4,000 a year of a part that guides and seals a 20 mm polished steel rod where it leaves a small actuator's case. All positions are measured rearward from the seat on the case's nose.

- Nose: 25 mm bore, 4.3 mm long.
- Behind it a saddle, also bored 25 mm, backs the part; its rear face lies at most 16.1 mm behind the seat.
- It must go in from the front without tools and stay there.
- Seals to house: a wiper 20 x 23 x 2.5 mm at the outer end, a 19.5 x 1.5 mm O-ring on the rod, and a 23 x 1.2 mm O-ring against the nose bore.
- In front, the rod's end fitting comes to 3.7 mm from the seat, and the wiper's lip needs 1.2 mm of that.
- Behind, a nut comes to 20.8 mm.
- The rod slides at up to 25 mm/s, with no intended side load. Pressure washing, -20 to +65 °C.

Guide, seal carrier and fastening can be one piece if the material slides well on steel and springs. Acetal does both and takes up little water. It is moulded.

The bore is 20.2 mm. A 27 mm flange, 2 mm thick, stops on the nose. Behind it the 24.9 mm body runs back 19 mm, clear of the nut. Four slits, 11 mm long, divide the rear into fingers with a 0.5 mm barb that snaps behind the saddle with about 0.4 mm to spare. Once the rod is in, the fingers cannot close, so the part cannot come out.

The outer groove, 23.2 mm across, squeezes its O-ring from 1.2 to 0.9 mm inside the nose wall. The inner groove, 22.5 mm, leaves 1.25 mm for the 1.5 mm ring. This one is turned after moulding, since a core could not draw out of it. A 0.2 mm bead at the mouth holds the wiper; it is low enough to strip off the core.

CAD program (CadQuery, mm):

```python
"""Rod collar. The rod's plain bearing. Its slit end snaps behind the saddle, and the rod then keeps it open; a bead holds the wiper in."""

import cadquery as cq

SADDLE_Y = 14
SADDLE_T = 2.5
NOSE_SPOT = 0.7
COLLAR_D, COLLAR_FLANGE_D, COLLAR_FLANGE, COLLAR_L, COLLAR_BORE, BARB = 25, 27, 2, 19, 20.2, 0.5
COLLAR_WIPER_D, COLLAR_WIPER_L, WIPER_BEAD, COLLAR_GROOVE_D, SLIT_W, SLIT_L = 23, 2.5, 0.2, 23.2, 3.6, 11


def half_section(*points):
    """The half section of a round piece, from (radius, z) corners."""
    return cq.Workplane("XZ").polyline(points).close()


def ring_groove(d, z, width):
    return half_section((d / 2, z), (d, z), (d, z + width), (d / 2, z + width)).revolve(360, (0, 0, 0), (0, 1, 0))


BARB_Z = SADDLE_Y + SADDLE_T + 0.65 - NOSE_SPOT
COLLAR = [(COLLAR_WIPER_D / 2 - WIPER_BEAD, -COLLAR_FLANGE), (COLLAR_FLANGE_D / 2 - 0.6, -COLLAR_FLANGE), (COLLAR_FLANGE_D / 2, 0.6 - COLLAR_FLANGE), (COLLAR_FLANGE_D / 2, 0), (COLLAR_D / 2 - 0.05, 0), (COLLAR_D / 2 - 0.05, BARB_Z),
          (COLLAR_D / 2 + BARB, BARB_Z), (COLLAR_D / 2 + BARB, BARB_Z + 0.5), (COLLAR_D / 2 - 0.6, COLLAR_L), (COLLAR_BORE / 2, COLLAR_L), (COLLAR_BORE / 2, COLLAR_WIPER_L - COLLAR_FLANGE), (COLLAR_WIPER_D / 2, COLLAR_WIPER_L - COLLAR_FLANGE),
          (COLLAR_WIPER_D / 2, 0.6 - COLLAR_FLANGE)]
COLLAR_GROOVE_Z, COLLAR_GROOVE_W, GLAND_Z, GLAND_W, GLAND_D = 1.9, 1.7, 4.6, 2, 22.5  # the O-rings against nose and rod
machined = True

slits = cq.Workplane("XY", origin=(0, 0, COLLAR_L - SLIT_L))
part = (
    half_section(*COLLAR)
    .revolve(360, (0, 0, 0), (0, 1, 0))
    .cut(ring_groove(COLLAR_GROOVE_D, COLLAR_GROOVE_Z, COLLAR_GROOVE_W))
    .cut(slits.box(2 * COLLAR_D, SLIT_W, SLIT_L, centered=(True, True, False)))
    .cut(slits.box(SLIT_W, 2 * COLLAR_D, SLIT_L, centered=(True, True, False)))
)
if machined:
    part = part.cut(cq.Workplane("XY", origin=(0, 0, GLAND_Z)).circle(GLAND_D / 2).extrude(GLAND_W))

result = part
```
